This upper half closes a hand control in a lamp's cord and must go on without screws. The lower half is 68 × 22 mm with 6 mm corners and 1.6 mm walls. Its four windows are 6.4 mm wide, 16 mm either side of the centre on both long sides, and span 5.8 to 7.3 mm below the joint. A silicone keypad stands up to 4.8 mm above the joint and must be squeezed by 0.25 to 0.4 mm to stay put. Its four keys, 6 × 9 mm, lie 5 and 15 mm either side of the centre and must stand proud by about 1 mm. At each end a sleeve with a 5 mm neck is trapped on the joint line. The control is used indoors; 200,000 are made a year.

Snap hooks cost no screws and little assembly time, so the lid is an ABS shell with four of them, 6 mm wide and about 1 mm thick. Their catch faces lie 5.95 mm below the joint, which leaves 0.15 mm of play in the windows. The keypad pushes the lid up and takes this play out, so the case does not rattle.

Going in, each hook bends about 0.45 mm over a 6 mm length. That is 1.5 × 1 × 0.45/6² = 1.9% strain, which ABS stands.

The ceiling is 4.4 mm above the joint and squeezes the keypad as asked. With a 1.6 mm wall the lid is 6 mm high. The key openings are 0.5 mm larger than the keys each way, so nothing sticks. Two slides form the barbs.

The part in FreeCAD (millimetres):

```python
"""Case lid."""

import math

import FreeCAD as App
import Part
from FreeCAD import Vector

DRAFT = 1
NECK_D = 5
CASE_L = 68
CASE_W = 22
CASE_CORNER = 6
CASE_WALL = 1.6
LID_T = 6
KEYS = (-15, -5, 5, 15)
KEY = (6, 9)
HOOKS, HOOK_W, HOOK_T, HOOK_L, HOOK_GAP, BARB = (-16, 16), 6, 0.9, 6.8, 0.15, 0.4

Z = Vector(0, 0, 1)


def prism(points, direction):
    return Part.Face(Part.makePolygon(points + points[:1])).extrude(direction)


def case_form(height, inset):
    h = height - inset
    r = CASE_CORNER - inset
    r_top = r - h * math.tan(math.radians(DRAFT))
    # centres of the corners
    x, y = CASE_L / 2 - CASE_CORNER, CASE_W / 2 - CASE_CORNER

    along = prism(
        [
            Vector(-x, -y - r, 0),
            Vector(-x, y + r, 0),
            Vector(-x, y + r_top, h),
            Vector(-x, -y - r_top, h),
        ],
        Vector(2 * x, 0, 0),
    )
    across = prism(
        [
            Vector(-x - r, -y, 0),
            Vector(x + r, -y, 0),
            Vector(x + r_top, -y, h),
            Vector(-x - r_top, -y, h),
        ],
        Vector(0, 2 * y, 0),
    )
    corners = []
    for cx, cy, turn in ((x, y, 0), (-x, y, 90), (-x, -y, 180), (x, -y, 270)):
        centre = Vector(cx, cy, 0)
        corner = Part.makeCone(r, r_top, h, centre, Z, 90)
        corner.rotate(centre, Z, turn)
        corners.append(corner)

    form = along.multiFuse([across] + corners).removeSplitter()
    top = max(form.Faces, key=lambda f: f.CenterOfMass.z)
    return form.makeFillet(2.4 - inset, top.Edges)


def case_shell(height):
    """Half of the controller's case, with its rim on z = 0"""
    length = CASE_L + 2
    neck = Part.makeCylinder(NECK_D / 2, length, Vector(-length / 2, 0, 0), Vector(1, 0, 0))
    return case_form(height, 0).cut(case_form(height, CASE_WALL)).cut(neck)


HOOK_Y = CASE_W / 2 - CASE_WALL - 0.15  # the hooks' outer faces

catch, ceiling = 1 - HOOK_L - HOOK_GAP, LID_T - CASE_WALL
barb = HOOK_Y + 0.1 + BARB

hook = prism(
    [
        Vector(-HOOK_W / 2, y, z)
        for y, z in [
            (HOOK_Y - HOOK_T, catch - 1.4),
            (HOOK_Y - 0.1, catch - 1.4),
            (barb, catch - 0.3),
            (barb, catch),
            (HOOK_Y, catch),
            (HOOK_Y, 0),
            (HOOK_Y + 0.5, 0),
            (HOOK_Y + 0.5, ceiling),
            (HOOK_Y - HOOK_T - 0.15, ceiling),
        ]
    ],
    Vector(HOOK_W, 0, 0),
)

hooks = []
for turn in (0, 180):
    for x in HOOKS:
        placed = hook.copy()
        placed.translate(Vector(x, 0, 0))
        placed.rotate(Vector(0, 0, 0), Z, turn)
        hooks.append(placed)

lid = case_shell(LID_T).multiFuse(hooks).removeSplitter()

key_holes = []
for x in KEYS:
    length, width = KEY[0] + 0.5, KEY[1] + 0.5
    hole = Part.makeBox(length, width, CASE_WALL, Vector(x - length / 2, -width / 2, ceiling))
    upright = [e for e in hole.Edges if e.BoundBox.ZLength > CASE_WALL / 2]
    key_holes.append(hole.makeFillet(2.25, upright))

result = lid.cut(key_holes).removeSplitter()
Part.show(result)
```
